Ninety identical sheets make the 45 mm rotor core of a servo motor, 270,000 a year. The core carries two rows of eight glued magnets. Each magnet spans 41.5° and has an inner radius of 22.03 mm about the shaft's axis.

The shaft's seat has a straight knurl, 26.06 mm across its crests, with a single keyway, 4 mm wide and 1.5 mm deep. For smooth running the rear row must stand 7.5° round from the front row, although both use that keyway. Peak torque is 9.6 N m at up to 3,000 rpm, and the rotor should be light so that it accelerates quickly.

The 7.5° offset decides the shape. A tab for the keyway stands 3.75° beside the middle of a pole. With the rear half of the stack turned over, its tab stands 3.75° to the other side, and the rows are skewed with one die instead of two.

The sheet is stamped from 0.5 mm M400-50A with bonding varnish. It is 44 mm across, with a 26 mm bore that presses on the shaft by 0.06 mm. The tab is 3.9 mm wide and 1.2 mm high, so it locates on the keyway's sides and clears the floor; small reliefs beside its root keep the corners free.

Eight ribs, 1 mm wide and 0.7 mm high, stand in the gaps between magnets and place them for gluing. Eight 4 mm holes at 17 mm radius take out weight and leave 3 mm of steel under the magnets.

The model, in build123d:

```python
"""Rotor lamination. Its tab stands half the skew beside a pole, so that the rear stack, turned over, is skewed against the front one."""

from build123d import *

SHEET_T = 0.5
POLES, SKEW = 8, 7.5
CORE_D = 44
CORE_BORE = 26
CORE_HOLE_D, CORE_HOLE_AT = 4, 17
TAB_W = 3.9
TAB_H = 1.2
TAB_RELIEF, RELIEF_H = 1, 0.6  # beside the tab's root
RIB_W, RIB_H = 1, 0.7  # ribs between the magnets

with BuildPart() as lamination:
    with BuildSketch():
        Circle(CORE_D / 2)
        with PolarLocations(CORE_D / 2, POLES, 180 / POLES):
            RectangleRounded(2 * RIB_H, RIB_W, 0.25)
        Circle(CORE_BORE / 2, mode=Mode.SUBTRACT)
        with PolarLocations(CORE_BORE / 2, 1, SKEW / 2):
            RectangleRounded(2 * TAB_H, TAB_W, 0.25)
            with GridLocations(0, TAB_W + TAB_RELIEF, 1, 2):
                RectangleRounded(2 * RELIEF_H, TAB_RELIEF, 0.25, mode=Mode.SUBTRACT)
        with PolarLocations(CORE_HOLE_AT, POLES):
            Circle(CORE_HOLE_D / 2, mode=Mode.SUBTRACT)
    extrude(amount=SHEET_T)

result = lamination.part
```
